We need the ring that seats a rolling diaphragm in the roof of a steel air chamber and stops the piston at the top of its stroke. There are four in each table frame, so 1,200 a year.

The roof is 4.76 mm thick with an 82.3 mm round opening, its top edge bevelled 3 mm at 45° for the weld. The ring comes in from inside, through a tube 92 mm wide, and ends flush with the roof's top. That top face is the datum.
- The diaphragm's rim lies on it under a clamp ring. Eight M4 screws on a 75 mm circle reach 6.6 mm down.
- A steel key, 66 × 15 × 6 mm with round ends and a 36 mm hub, goes in aslant from above and later strikes the ring's underside, 13 mm down.
- A 49 mm spacer then fills the opening and must move freely in it.

The chamber holds dry air at up to 5.5 bar. With no load on the piston, 0.55 · 2,400 = 1,320 N drives the key upward. Nothing may leak past the screws.

This ring has to seal, hold screws and act as a stop. It is turned from S235, which welds to the roof. The seat is faced, drilled and tapped only after welding, since the heat would pull a finished face out of flat.

An 82 mm spigot fills the roof opening. The 85 mm shoulder bears under the roof, so pressure pushes the ring against it and the weld is not left to hold it alone.

The thickness of 13 mm puts the stop at its depth and leaves room for blind holes: M4 tapped 8 mm deep and drilled 9.8 mm, with 3.2 mm of solid steel below. Air has no path along the threads.

The opening is 55 mm. The spacer has 3 mm all round, and the key overlaps by 5.5 mm at each end, so it still catches on both sides when pushed fully over.

Above the stop lip the bore widens to 61 mm. The lip is 4 mm thick; with 660 N from each end of the key it bends to about 660 · 2.5/(11 · 4²/6) = 56 MPa.

The model, in build123d:

```python
"""Seat plate. Origin on the axis, at the underside; the brief's datum, the top face, is at z = 13."""

from build123d import *

BEAM_WALL = 4.76
SEAT_PLATE_D = 85
SEAT_PLATE_T = 13
SEAT_SPIGOT = 82
SEAT_BORE, OPENING_D, LIP_T = 61, 55, 4  # the lip round the opening is the piston's top stop
RING_SCREWS = 8
RING_CIRCLE = 75
RING_SCREW = 4
RING_TAP_DEPTH, RING_CORE, RING_DRILL_DEPTH = 8, 3.3, 9.8
EDGE = 0.5
UP = (Align.CENTER, Align.CENTER, Align.MIN)


def rims(part, d, *heights):
    """The circular edges of diameter d at these heights."""
    return [e for e in part.edges().filter_by(GeomType.CIRCLE)
            if abs(2 * e.radius - d) < 0.01 and any(abs(e.arc_center.Z - z) < 0.01 for z in heights)]


with BuildPart() as seat:  # its shoulder bears under the roof, and its blind holes keep the chamber tight
    Cylinder(SEAT_PLATE_D / 2, SEAT_PLATE_T - BEAM_WALL, align=UP)
    Cylinder(SEAT_SPIGOT / 2, SEAT_PLATE_T, align=UP)
    with Locations((0, 0, SEAT_PLATE_T)):
        CounterBoreHole(OPENING_D / 2, SEAT_BORE / 2, SEAT_PLATE_T - LIP_T)
        with PolarLocations(RING_CIRCLE / 2, RING_SCREWS, 180 / RING_SCREWS):
            CounterBoreHole(RING_CORE / 2, RING_SCREW / 2, RING_TAP_DEPTH, RING_DRILL_DEPTH)
    chamfer(rims(seat, OPENING_D, 0, LIP_T) + rims(seat, SEAT_BORE, SEAT_PLATE_T), EDGE)

result = seat.part
```
